This link hangs a robot's elbow drive under its arm yaw drive. Datum: the elbow axis and the arm's mid-plane. The elbow drive is 60 mm across; its face, 26 mm from the mid-plane on the body's side, has a 44 mm spigot, six M3 threads and two 3 mm dowels on a 54 mm circle, and a 34 mm output that turns the forearm. The yaw output's face is 52 mm above the axis, with six M4 threads, three 3 mm dowels on 22 mm and wires through its centre. A 5 mm pin, 2.7 mm proud of the yaw drive's face, which lies 6 mm above that output, stands on a 49.4 mm circle round that drive's 44 mm spigot, 15 degrees toward the body from straight ahead in the right arm and from straight back in the left, and must stop yaw at 94 degrees each way. Two covers, fixed by M3 screws 48.75 mm up, leave 34.3 mm from the mid-plane at the elbow axis and narrow to a 55 mm round at the yaw drive's face. The hand, 232 mm below, may push with 68 N. Annual quantity: 1,200.

The drive fills the middle of the arm, so the load has to pass round it on the body's side. I mill one piece of 7075: a flange for the yaw output, an offset neck, a saddle round the drive and a 6 mm ring on its face.

The neck is the narrow place, 32.6 mm wide and 9 mm thick. With 68 N at the hand it bends under 68 × 275 = 18.7 N m, or 43 MPa nominal. The flange beside it is wider, 43 mm, but only 6.5 mm thick, and has more: 68 × 281 = 19.1 N m, or 63 MPa nominal. The corners see more still and are to be tested. The saddle's horns rib the ring and lead its load into the neck. A collar round the output stiffens the ring's inner edge and ends 33.7 mm from the mid-plane, just inside the cover.

Two claws, 5.5 mm high, on the flange meet the stop pin. They overlap it by 2.2 mm and stay 0.5 mm off the yaw drive's face. Threads in the flange's sides take the covers' screws.

The model, in FreeCAD:

```python
"""Elbow bracket. X up the arm: the yaw output's flange, a saddle round the elbow drive, and a ring for its face.
The saddle's horns are ribs to the ring, and lead the forearm's moment into the neck."""

import math
import FreeCAD as App
import Part
from FreeCAD import Vector

ARM_YAW_FACE = 108
UPPER_ARM = 166
RANGES = {"arm yaw": (-90, 90)}  # the controller's, from standing straight
PITCH = {3: 0.5}  # ISO 261
TAP_DRILL = {d: round(d - pitch, 2) for d, pitch in PITCH.items()}
CLEAR = {3: 3.4, 4: 4.5}  # ISO 273
DOWEL_FIT = 0.02  # a locating dowel is tight in one piece and free in the other
CLOCK_PLAY = 0.07  # of a case's dowels in the link: they only clock it, the spigot centres it and the screws hold it

# The small joint drive. Its mounting face is z = 0, the output stands toward -z and the cover lies at +z.
SMALL_OD = 60
SMALL_SPIGOT = 44
SMALL_STAND = 6  # of the output face over the mounting face
SMALL_MOUNT = (3, 6, 54)  # thread, count, circle
SMALL_OUTPUT = (4, 22, 3)  # thread, circle, dowel
SMALL_OUTPUT_ANGLES = (47, 90, 150)  # of the output's screws, to each side of its first dowel; the first pair stands wider than the usual 30 degrees
SMALL_CABLE_WAY = 10
SMALL_PIN = 3

FLANGE_T = 6.5  # what an output is bolted to
OVERRUN = 4  # degrees from each end of the range to its stop
CLAW_GAP = 0.4  # between a claw or stop pin and what it runs past
ELBOW_CLAW_ARC = 28
LIMIT_PIN = 5  # ISO 8734
ARM_YAW_PIN, ARM_YAW_PIN_ANGLE = (49.4, 8, 5.3), 15  # the yaw drive's stop pin: circle, length, and what lies in its hole; and its direction, from Y (ahead in the right arm, back in the left) toward Z
ARM_FACE = 26  # from the arm's middle to the elbow drive's face
ELBOW_FLANGE = UPPER_ARM - ARM_YAW_FACE - SMALL_STAND
ELBOW_FLANGE_HALF = 23  # half its width
ELBOW_CLAW = 5.5  # height of the stop claws on it
ELBOW_NECK, ELBOW_SADDLE, ELBOW_TAB = 17, 16.3, (34.5, 43)  # the bracket's neck, its half width, and between where its ring runs out on it
ELBOW_RING, ELBOW_PILOT = 6, 2.3  # thickness under the screws' heads, and depth of the pilot bore
ELBOW_COLLAR = (35.5, 47, 7.7)  # on the ring, round the output: bore, outside, height over the drive's face
ELBOW_HORNS = (33.5, 11, 29.5, 29.5)  # of the saddle round the drive: outer radius, end, half width and top
ELBOW_TONGUE = [(12, 27.4), (25, 21, 20), (33, 12, 6)]  # carries the ring's thickness over the saddle
ELBOW_ROOT = 0.8  # radius where the ring meets the saddle
ELBOW_SCREW = ELBOW_FLANGE - FLANGE_T / 2


def outline(points):
    """A face through corners (x, y) or (x, y, radius)."""
    ends, arcs = [], []
    for k, (x, y, *rounding) in enumerate(points):
        corner = Vector(x, y, 0)
        if not rounding:
            ends.append((corner, corner))
            arcs.append(None)
            continue
        radius = rounding[0]
        last, following = points[k - 1], points[(k + 1) % len(points)]
        before = (Vector(last[0], last[1], 0) - corner).normalize()
        after = (Vector(following[0], following[1], 0) - corner).normalize()
        angle = before.getAngle(after) / 2
        start = corner + before * (radius / math.tan(angle))
        end = corner + after * (radius / math.tan(angle))
        middle = corner + (before + after).normalize() * (radius / math.sin(angle) - radius)
        ends.append((start, end))
        arcs.append(Part.Arc(start, middle, end).toShape())
    edges = []
    for k, arc in enumerate(arcs):
        edges.append(Part.LineSegment(ends[k - 1][1], ends[k][0]).toShape())
        if arc:
            edges.append(arc)
    return Part.Face(Part.Wire(edges))


def both_sides(points):
    return [(x, -y, *rest) for x, y, *rest in points] + points[::-1]


def rounded_box(x, y, radius):
    return [(x[0], y[0], radius), (x[1], y[0], radius), (x[1], y[1], radius), (x[0], y[1], radius)]


def slab(points, z0, z1, place=App.Placement()):
    """Extrudes an outline from z0 to z1 over the XY plane of the place."""
    face = outline(points).translated(Vector(0, 0, z0))
    return face.extrude(Vector(0, 0, z1 - z0)).transformed(place.toMatrix())


def block(x, y, z):
    """A box between two values of x, of y and of z."""
    return Part.makeBox(x[1] - x[0], y[1] - y[0], z[1] - z[0], Vector(x[0], y[0], z[0]))


def boss(places, d, z0, z1):
    """A cylinder from z0 to z1 at each place."""
    cylinder = Part.makeCylinder(d / 2, abs(z1 - z0), Vector(0, 0, min(z0, z1)))
    return [cylinder.transformed(place.toMatrix()) for place in places]


def bore(places, d, z0, z1, lead=0):
    """Cutters for a hole from its mouth at z0 to z1 at each place, with a lead-in chamfer."""
    cutters = boss(places, d, z0, z1)
    if lead:
        cone = Part.makeCone(d / 2 + lead, d / 2, lead, Vector(0, 0, z0), Vector(0, 0, math.copysign(1, z1 - z0)))
        cutters += [cone.transformed(place.toMatrix()) for place in places]
    return cutters


def tapped(places, d, z0, z1):
    """A blind thread from z0 to z1, drilled three pitches deeper."""
    return bore(places, d, z0, z1) + bore(places, TAP_DRILL[d], z1, z1 + math.copysign(3 * PITCH[d], z1 - z0))


def turned(angle):
    return App.Placement(Vector(0, 0, 0), App.Rotation(Vector(0, 0, 1), angle))


def sector(places, radii, heights, arc):
    """So many degrees of a ring, centred on the X of each place."""
    (r0, r1), (z0, z1) = radii, heights
    section = Part.makePolygon([Vector(r0, 0, z0), Vector(r1, 0, z0), Vector(r1, 0, z1), Vector(r0, 0, z1), Vector(r0, 0, z0)])
    piece = Part.Face(section).revolve(Vector(0, 0, 0), Vector(0, 0, 1), arc)
    return [piece.transformed((place * turned(-arc / 2)).toMatrix()) for place in places]


def stop_angle(joint):
    return RANGES[joint][1] + OVERRUN


def polar(radius, angle):
    return radius * math.cos(math.radians(angle)), radius * math.sin(math.radians(angle))


def spots(points, on=App.Placement()):
    return [on * App.Placement(Vector(x, y, 0), App.Rotation()) for x, y in points]


def circle_of(pcd, count, start=0, on=App.Placement()):
    return spots([polar(pcd / 2, start + 360 * k / count) for k in range(count)], on)


def frame(origin, z, x):
    z, x = Vector(*z), Vector(*x)
    return App.Placement(Vector(*origin), App.Rotation(x, z.cross(x), z, "ZXY"))


CENTRE = [App.Placement()]


def output_seat(face):
    """Cable way, six screw holes and three dowel holes in a flange that lies on a drive's output."""
    thread, circle, dowel = SMALL_OUTPUT
    holes = spots([polar(circle / 2, way * a) for way in (1, -1) for a in SMALL_OUTPUT_ANGLES], face)
    return (bore([face], SMALL_CABLE_WAY, 0, -FLANGE_T)
            + bore(holes, CLEAR[thread], 0, -FLANGE_T)
            + bore(circle_of(circle, 3, 0, face), dowel + DOWEL_FIT, 0, -FLANGE_T))


ELBOW_CASE = frame((0, 0, ARM_FACE), (0, 0, -1), (1, 0, 0))  # from the elbow's centre, Z toward the body
YAW_OUTPUT = frame((ELBOW_FLANGE, 0, 0), (1, 0, 0), (0, 0, 1))


def elbow_threads():
    return [(spots([(ELBOW_SCREW, 0)]), 3, way * ARM_FACE, way * (ARM_FACE - 7.5)) for way in (-1, 1)]


back, half, (way, collar, high), (radius, tip, spread, top) = ELBOW_FLANGE - FLANGE_T, ELBOW_SADDLE, ELBOW_COLLAR, ELBOW_HORNS

bracket = block((back, ELBOW_FLANGE), (-ELBOW_FLANGE_HALF, ELBOW_FLANGE_HALF), (-ARM_FACE, ARM_FACE))
neck = slab(both_sides([(radius, half), (back, half, 6.6), (back, ELBOW_FLANGE_HALF), (ELBOW_FLANGE, ELBOW_FLANGE_HALF)]), ELBOW_NECK, ARM_FACE)
circle = ARM_YAW_PIN[0]
apart = stop_angle("arm yaw") + math.degrees(math.asin(LIMIT_PIN / circle)) + ELBOW_CLAW_ARC / 2
flange_face = frame((ELBOW_FLANGE, 0, 0), (1, 0, 0), (0, 1, 0))
claws = [flange_face * turned(ARM_YAW_PIN_ANGLE + turn) for turn in (-apart, apart)]  # they meet the yaw drive's stop pin
claws = sector(claws, (SMALL_SPIGOT / 2 + CLAW_GAP, (circle + LIMIT_PIN) / 2), (0, ELBOW_CLAW), ELBOW_CLAW_ARC)
bracket = bracket.fuse([neck] + claws).removeSplitter()

# the flange's corners give way to the round cover
corners = [(11, -ARM_FACE), (ELBOW_FLANGE_HALF, -17, 12), (ELBOW_FLANGE_HALF, 17, 12), (11, ARM_FACE)]
corners += [(-y, -z, *r) for y, z, *r in corners]
depth = ELBOW_FLANGE + ELBOW_CLAW - ELBOW_TAB[1]
around = Part.makeCylinder(2 * ARM_FACE, depth, Vector(ELBOW_TAB[1], 0, 0), Vector(1, 0, 0))
around = around.cut(slab(corners, 0, depth, frame((ELBOW_TAB[1], 0, 0), (1, 0, 0), (0, 1, 0))))
bracket = bracket.cut(around)

saddle = Part.makeCylinder(radius, top - ELBOW_NECK, Vector(0, 0, ELBOW_NECK))
saddle = saddle.common(block((0, 2 * radius), (-spread, spread), (ELBOW_NECK, top)))
saddle = saddle.fuse(block((0, ELBOW_TAB[1]), (-half, half), (ELBOW_NECK, top))).removeSplitter()
saddle = saddle.makeFillet(6.6, [e for e in saddle.Edges
                                 if abs(abs(e.CenterOfMass.y) - half) < 0.01 and tip < e.CenterOfMass.x < radius])
bracket = bracket.fuse(saddle).removeSplitter()

run_out = slab(rounded_box((ELBOW_TAB[0], 2 * ELBOW_FLANGE), (ARM_FACE, 2 * ARM_FACE), 6.6), -spread, spread,
               App.Placement(Vector(0, 0, 0), App.Rotation(Vector(1, 0, 0), 90)))
bracket = bracket.cut(run_out)
bracket = bracket.cut(bore([turned(180)], SMALL_OD + 0.8, ELBOW_NECK, ARM_FACE)[0])  # the cylinder's seam lies away from the saddle
bracket = bracket.cut(block((0, tip), (-spread, spread), (ELBOW_NECK, ARM_FACE)))

ring = boss(CENTRE, SMALL_OD, ARM_FACE, ARM_FACE + ELBOW_RING)
ring.append(slab(both_sides(ELBOW_TONGUE), top, ARM_FACE + ELBOW_RING))
ring += boss(CENTRE, collar, ARM_FACE, ARM_FACE + high)
for piece in ring:
    bracket = bracket.fuse(piece).removeSplitter()

root = [e for e in bracket.Edges
        if isinstance(e.Curve, Part.Circle) and abs(e.Curve.Radius - SMALL_OD / 2 - 0.4) < 0.01
        and abs(e.CenterOfMass.z - ARM_FACE) < 0.01 and e.CenterOfMass.x > tip]
bracket = bracket.makeFillet(ELBOW_ROOT, root)

case_dowels = spots([polar(SMALL_MOUNT[2] / 2, 180 + side * 360 / SMALL_MOUNT[1]) for side in (-1, 1)], ELBOW_CASE)  # the case fits one way only
mount_holes = circle_of(SMALL_MOUNT[2], SMALL_MOUNT[1], 180 / SMALL_MOUNT[1], ELBOW_CASE)
holes = bore([ELBOW_CASE], way, 0, -high)
holes += bore([ELBOW_CASE], SMALL_SPIGOT, 0, -ELBOW_PILOT, 0.5)
holes += bore(case_dowels, SMALL_PIN + CLOCK_PLAY, 0, -ELBOW_RING)
holes += bore(mount_holes, CLEAR[3], 0, -ELBOW_RING)
holes += output_seat(YAW_OUTPUT)
for thread in elbow_threads():
    holes += tapped(*thread)
for hole in holes:
    bracket = bracket.cut(hole)

result = bracket
Part.show(result)
```
